- Lifts a quarter of a 95 g quadcopter; turns anticlockwise seen from above.
- Thrust: 0.23 N hovering at 16,500 rpm and 0.4 N at 21,500 rpm, for no more than 2.4 mN·m.
- Datum: motor's seat, z 0, on the shaft's axis.
- Shaft: 1.5 mm, 6 mm high, knurled to 1.6 mm from z 0.5 to 2.
- The seat is 7 mm across. A beginner must be able to lift a damaged propeller off with a small fork.
- A dome 5.8 mm across closes the top; its 4.3 mm spigot, 2.8 long, has ribs reaching 4.6 mm.
- The next rotor's axis is 88 mm away.
- It will strike walls and furniture.
- 200,000 a year, two for each craft.

Hover power falls as the disc grows, so I use two blades of 70 mm diameter, which leave 18 mm to a neighbour of the same size. The blade angle falls from 26° at the root to 9° at the tip, for a pitch of about 35 mm at three quarters of the radius. The chord is widest, 11.8 mm, at 12 mm radius. Thrust at these speeds remains to be tested.

At 21,500 rpm a blade of about 0.23 g, centred 17 mm out, pulls with 0.00023 × 0.017 × 2251² = 20 N. Over a root of about 5 mm² that is 4 MPa, easy for PA6, which also survives knocks better than a brittle plastic.

The 1.49 mm bore must stretch over the 1.6 mm knurl. A groove 3.6 mm deep leaves a thin tube round the shaft there, which can give. Only this tube stands on the seat. The rest of the hub starts 1 mm higher, and the fork goes into that gap. A 4.4 mm socket in the top takes the dome's spigot and crushes its ribs.

CAD program (CadQuery, mm):

```python
"""Anticlockwise propeller."""

import math
import cadquery as cq

SIDES = (1, -1)
SHAFT_D = 1.5
SHAFT_GRIP = 0.01
HUB_D, NECK_D, HUB_H, BLADE_Z = 7.4, 6.6, 9.6, 6.2
BLADE = (  # radius, chord, pitch angle, thickness, sweep
    (2.8, 4.2, 26, 1.3, 0), (5.5, 7, 25, 1.15, -0.2), (8.5, 10.2, 23, 1.05, -0.4), (12, 11.8, 20, 1, -0.5), (17, 10.8, 16, 0.9, -0.3),
    (23, 8.6, 13, 0.85, 0), (29, 6.3, 11, 0.8, 0.3), (33, 4.7, 9.5, 0.75, 0.5), (34.4, 3.6, 9, 0.7, 0.5), (35, 2, 9, 0.7, 0.5))
BLADE_EDGE, CAMBER = 0.45, 0.04
HUB_GROOVE, HUB_GROOVE_H = (1.55, 2.45), 3.6
PRY_GAP = 1  # between hub and bell, for the fork that lifts a propeller off
SPIGOT_D = 4.4
SPIGOT_L = 2.8


def polar(radius, angle):
    return cq.Vector(radius * math.cos(math.radians(angle)), radius * math.sin(math.radians(angle)))


def blade_line(row):
    """Trailing edge, crest and leading edge of an anticlockwise blade's camber line."""
    _, chord, angle, _, sweep_back = row
    middle, half = cq.Vector(sweep_back, BLADE_Z), polar(chord / 2, angle)
    return middle - half, middle + polar(CAMBER * chord, angle + 90), middle + half


def make_anticlockwise_propeller():
    """Its hub stands on z = 0."""
    sections = []
    for row in BLADE:
        top, bottom = [[(point.x, point.y + side * thick / 2) for point, thick in zip(blade_line(row), (BLADE_EDGE, row[3], BLADE_EDGE))]
                       for side in SIDES]
        sections.append(
            cq.Workplane("YZ", origin=(row[0], 0, 0))
            .moveTo(*top[0])
            .threePointArc(top[1], top[2])
            .lineTo(*bottom[2])
            .threePointArc(bottom[1], bottom[0])
            .close()
            .val()
        )
    blade = cq.Workplane(obj=cq.Solid.makeLoft(sections))

    hub = (
        cq.Workplane("XZ")
        .polyline([(0, 0), (sum(HUB_GROOVE) / 2, 0), (sum(HUB_GROOVE) / 2, PRY_GAP), (NECK_D / 2, PRY_GAP), (NECK_D / 2 + 0.06, 3),
                   (HUB_D / 2 - 0.04, 4.2), (HUB_D / 2, BLADE_Z), (HUB_D / 2 - 0.06, HUB_H), (0, HUB_H)])
        .close()
        .revolve(360, (0, 0), (0, 1))
        .faces(">Z").edges().fillet(0.7)
    )
    groove = (
        cq.Workplane("XZ")
        .polyline([(HUB_GROOVE[0] - 0.04, 0), (HUB_GROOVE[1], 0), (HUB_GROOVE[1] - 0.04, HUB_GROOVE_H), (HUB_GROOVE[0], HUB_GROOVE_H)])
        .close()
        .revolve(360, (0, 0), (0, 1))
    )
    bore = (SHAFT_D - SHAFT_GRIP) / 2
    shaft_hole = (
        cq.Workplane("XZ")
        .polyline([(0, 0), (bore + 0.2, 0), (bore, 0.3), (bore, HUB_H - SPIGOT_L - 0.3), (SPIGOT_D / 2, HUB_H - SPIGOT_L - 0.3),
                   (SPIGOT_D / 2, HUB_H), (0, HUB_H)])
        .close()
        .revolve(360, (0, 0), (0, 1))
    )
    return (
        hub
        .union(blade)
        .union(blade.rotate((0, 0, 0), (0, 0, 1), 180))
        .cut(groove)
        .cut(shaft_hole)
    )


result = make_anticlockwise_propeller()
```
